- Power connector on top of a servo motor: three phases and earth, 200 V, 14 A peak.
- Datum: the motor's flat roof and the socket's centre; x rearward, y sideways.
- Roof: opening 13.4 x 13; M3 threads, 5.8 deep, at (4.3, 11.8) and (-4.3, -11.8). Free area from x = -11.7 to 14.3, 39 wide.
- Gasket: 1.5 sheet, 16.2 x 15.6, to be squeezed to 1.15.
- Contacts: 1.5 pins at (±3, ±2.7), pushed in from below until their lances latch; body 1.7, collar 2.4 across. The lances rest 1 below the roof, the collar 2.5 below.
- Cable plug: fits over a shell 13 x 12.6, 6.2 high, between guides 15.8 apart and 8.4 high. Its two front prongs have both rear corners cut by 1.2. M3 screws at (-4.3, 11.8) and (4.3, -11.8), often undone.
- IP65; 20,000 a year.

The plug fixes the upper side, so the work lies in sealing, fastening and even walls. I mould it in flame-retardant PBT with 30 % glass, parted at the face that stands on the roof.

That face is the solid stop. A recess 1.15 mm deep inside it holds the gasket, so the screws cannot over-squeeze it. A neck reaches 2.5 mm into the opening with 0.2 mm a side. Its floor is 1.5 mm thick, with 1.8 mm holes, and is gripped between each contact's lances and collar. The 1.7 mm bodies leave a gap of 0.05 mm all round in these holes, inside the gasket, so for IP65 each contact also needs sealant under its collar.

The four cavities are 5 x 4.6 mm with walls of 1 and 0.8 mm between them. The front two have their rear corners cut to match, so only the right plug enters.

Both guide blocks do double duty. One end of each has a 3.4 mm deep pocket for the head of a fixing screw. The other has a bore for a heat-set brass insert, because plug screws that are often undone would wear out a thread in plastic. The blocks are cored from below.

The model, in FreeCAD:

```python
"""Power socket."""

import math

import FreeCAD as App
import Part
from FreeCAD import Vector

DRAFT = 0.55
M3_CLEAR = 3.4
GASKET_GAP = 1.15
SOCKET_H = 8.4
GASKET_R = 3
GASKET_RECESS = (17.6, 16.6)
POST_X, POST_Y = 4.3, 11.8
PLUG_SPOTS = [(-POST_X, POST_Y), (POST_X, -POST_Y)]  # threads for the plug's screws
FIXING_SPOTS = [(POST_X, POST_Y), (-POST_X, -POST_Y)]
PITCH_X, PITCH_Y = 6, 5.4
CAVITY_X, CAVITY_Y, CAVITY_KEY = 5, 4.6, 1.2
CAVITY_FLOOR = -1
NECK_DEEP = 2.5
CONTACT_D = 1.8
NECK, NECK_R = (13, 12.6), 1.6  # the part of a socket that enters the roof
POWER_BASE, POWER_BASE_R, POWER_BASE_H = (19.7, 34.2), 4.6, 3.3
POWER_BLOCK, POWER_GAP, BLOCK_R = (17.5, 32), 15.8, 3.5
POWER_SHELL_H = 6.2
BULGE_R, BULGE_OUT = 5.5, 1
HEAD_POCKET_D, HEAD_POCKET_DEEP = 5.9, 3.4
MARK, MARK_DEEP = (1.6, 3.6), 0.4
INSERT_RIM_D = 5.2
INSERT_D, INSERT_L, INSERT_RIM_T = 4.2, 5.7, 0.7

CONTACT_SPOTS = [(a * PITCH_X / 2, b * PITCH_Y / 2) for a in (-1, 1) for b in (1, -1)]
POWER_KEY_X = (CAVITY_X - PITCH_X) / 2


def draft_inset(height, taper=DRAFT):
    return height * math.tan(math.radians(taper))


def outline(z, start, *steps):
    """A wire at height z; a point ends a line, a pair of points is an arc through the first to the second."""
    edges = []
    last = Vector(*start, z)
    for step in steps:
        if isinstance(step[0], tuple):
            middle, end = [Vector(*p, z) for p in step]
            edges.append(Part.Arc(last, middle, end).toShape())
        else:
            end = Vector(*step, z)
            edges.append(Part.LineSegment(last, end).toShape())
        last = end
    return Part.Wire(edges)


def rounded_rectangle(size, radius, z, inset=0):
    x, y, r = size[0] / 2 - inset, size[1] / 2 - inset, radius - inset
    k = r * (1 - math.sqrt(0.5))
    return outline(
        z,
        (-x + r, -y),
        (x - r, -y),
        ((x - k, -y + k), (x, -y + r)),
        (x, y - r),
        ((x - k, y - k), (x - r, y)),
        (-x + r, y),
        ((-x + k, y - k), (-x, y - r)),
        (-x, -y + r),
        ((-x + k, -y + k), (-x + r, -y)),
    )


def slot(x, y, length, width, z, inset=0):
    """A slot along Y."""
    r = width / 2 - inset
    s = (length - width) / 2
    return outline(
        z,
        (x + r, y - s),
        (x + r, y + s),
        ((x, y + s + r), (x - r, y + s)),
        (x - r, y - s),
        ((x, y - s - r), (x + r, y - s)),
    )


def cavity_mouth(x, y, keyed, z, inset=0):
    a, b = CAVITY_X / 2 - inset, CAVITY_Y / 2 - inset
    if keyed:
        c = CAVITY_KEY - inset * (2 - math.sqrt(2))
        corners = [(-a, -b), (a - c, -b), (a, -b + c), (a, b - c), (a - c, b), (-a, b)]
    else:
        corners = [(-a, -b), (a, -b), (a, b), (-a, b)]
    points = [Vector(x + px, y + py, z) for px, py in corners]
    return Part.makePolygon(points + points[:1])


def contact_cavities(top, used, key_x):
    """Four cavities, with holes in those that are used; the front two are keyed by cut corners at key_x."""
    cavities = []
    for x, y in CONTACT_SPOTS:
        keyed = abs(x + CAVITY_X / 2 - key_x) < 0.01
        cavities.append(Part.makeLoft([
            cavity_mouth(x, y, keyed, top),
            cavity_mouth(x, y, keyed, CAVITY_FLOOR, draft_inset(top - CAVITY_FLOOR)),
        ], True, True))
    for x, y in used:
        cavities.append(Part.makeCylinder(CONTACT_D / 2, NECK_DEEP + CAVITY_FLOOR, Vector(x, y, -NECK_DEEP)))
    return cavities


def block_outline(size, gap, z, inset=0):
    x, r = size[0] / 2 - inset, BLOCK_R - inset
    y0, y1 = gap / 2 + inset, size[1] / 2 - inset
    k = r * (1 - math.sqrt(0.5))
    return outline(
        z,
        (-x, y0),
        (x, y0),
        (x, y1 - r),
        ((x - k, y1 - k), (x - r, y1)),
        (-x + r, y1),
        ((-x + k, y1 - k), (-x, y1 - r)),
        (-x, y0),
    )


def socket_blocks(size, gap, foot):
    """The two raised blocks that guide the plug."""
    bevel = 0.15
    height = SOCKET_H - foot
    block = Part.makeLoft([
        block_outline(size, gap, foot),
        block_outline(size, gap, SOCKET_H - bevel, draft_inset(height - bevel)),
        block_outline(size, gap, SOCKET_H, draft_inset(height) + bevel),
    ], True, True)
    return [block, block.rotated(Vector(0, 0, 0), Vector(0, 0, 1), 180)]


def power_base_outline(z, inset=0):
    x, y, r = POWER_BASE[0] / 2 - inset, POWER_BASE[1] / 2 - inset, POWER_BASE_R - inset
    k = r * (1 - math.sqrt(0.5))
    # the bulge runs into the side through fillets
    fillet_r = 3
    bulge_x = BULGE_R - BULGE_OUT - POWER_BASE[0] / 2
    fillet_x = -POWER_BASE[0] / 2 - fillet_r
    fillet_y = math.sqrt((BULGE_R + fillet_r) ** 2 - (bulge_x - fillet_x) ** 2)
    angle = math.atan2(fillet_y, bulge_x - fillet_x)
    f = fillet_r + inset
    mid_x, mid_y = fillet_x + f * math.cos(angle / 2), fillet_y - f * math.sin(angle / 2)
    end_x, end_y = fillet_x + f * math.cos(angle), fillet_y - f * math.sin(angle)
    return outline(
        z,
        (-x + r, -y),
        (x - r, -y),
        ((x - k, -y + k), (x, -y + r)),
        (x, y - r),
        ((x - k, y - k), (x - r, y)),
        (-x + r, y),
        ((-x + k, y - k), (-x, y - r)),
        (-x, fillet_y),
        ((mid_x, mid_y), (end_x, end_y)),
        ((bulge_x - BULGE_R + inset, 0), (end_x, -end_y)),
        ((mid_x, -mid_y), (-x, -fillet_y)),
        (-x, -y + r),
        ((-x + k, -y + k), (-x + r, -y)),
    )


bevel = 0.3
socket = Part.makeLoft([
    power_base_outline(0),
    power_base_outline(POWER_BASE_H - bevel, draft_inset(POWER_BASE_H - bevel)),
    power_base_outline(POWER_BASE_H, draft_inset(POWER_BASE_H) + bevel),
], True, True)
recess = Part.Face(rounded_rectangle(GASKET_RECESS, GASKET_R, 0)).extrude(Vector(0, 0, GASKET_GAP))
socket = socket.cut(recess)

upper_neck = Part.makeLoft([
    rounded_rectangle(NECK, 0.6, POWER_BASE_H),
    rounded_rectangle(NECK, 0.6, POWER_SHELL_H, draft_inset(POWER_SHELL_H - POWER_BASE_H)),
], True, True)
lower_neck = Part.makeLoft([
    rounded_rectangle(NECK, NECK_R, GASKET_GAP),
    rounded_rectangle(NECK, NECK_R, -NECK_DEEP, draft_inset(GASKET_GAP + NECK_DEEP)),
], True, True)
blocks = socket_blocks(POWER_BLOCK, POWER_GAP, POWER_BASE_H)
socket = socket.multiFuse(blocks + [upper_neck, lower_neck]).removeSplitter()

for cavity in contact_cavities(POWER_SHELL_H, CONTACT_SPOTS, POWER_KEY_X):
    socket = socket.cut(cavity)

holes = []
for x, y in FIXING_SPOTS:
    holes.append(Part.makeCone(HEAD_POCKET_D / 2 - 0.05, HEAD_POCKET_D / 2, HEAD_POCKET_DEEP,
                               Vector(x, y, SOCKET_H - HEAD_POCKET_DEEP)))
    holes.append(Part.makeCone(M3_CLEAR / 2 - 0.1, M3_CLEAR / 2, SOCKET_H, Vector(x, y, 0)))
for x, y in PLUG_SPOTS:
    holes.append(Part.makeCylinder(INSERT_RIM_D / 2 + 0.05, INSERT_RIM_T, Vector(x, y, SOCKET_H - INSERT_RIM_T)))
    holes.append(Part.makeCylinder(INSERT_D / 2 - 0.04, INSERT_L + 0.8, Vector(x, y, SOCKET_H - INSERT_L - 0.8)))
for y in (POST_Y, -POST_Y):
    holes.append(Part.makeBox(MARK[0], MARK[1], MARK_DEEP,
                              Vector(-MARK[0] / 2, y - MARK[1] / 2, SOCKET_H - MARK_DEEP)))
# the blocks are cored from below
core_h = SOCKET_H - HEAD_POCKET_DEEP - 0.8
for y in (POST_Y + 0.3, -POST_Y - 0.3):
    holes.append(Part.makeLoft([
        slot(0, y, 5, 2, 0),
        slot(0, y, 5, 2, core_h, draft_inset(core_h, 1)),
    ], True, True))
for hole in holes:
    socket = socket.cut(hole)

result = socket
Part.show(result)
```
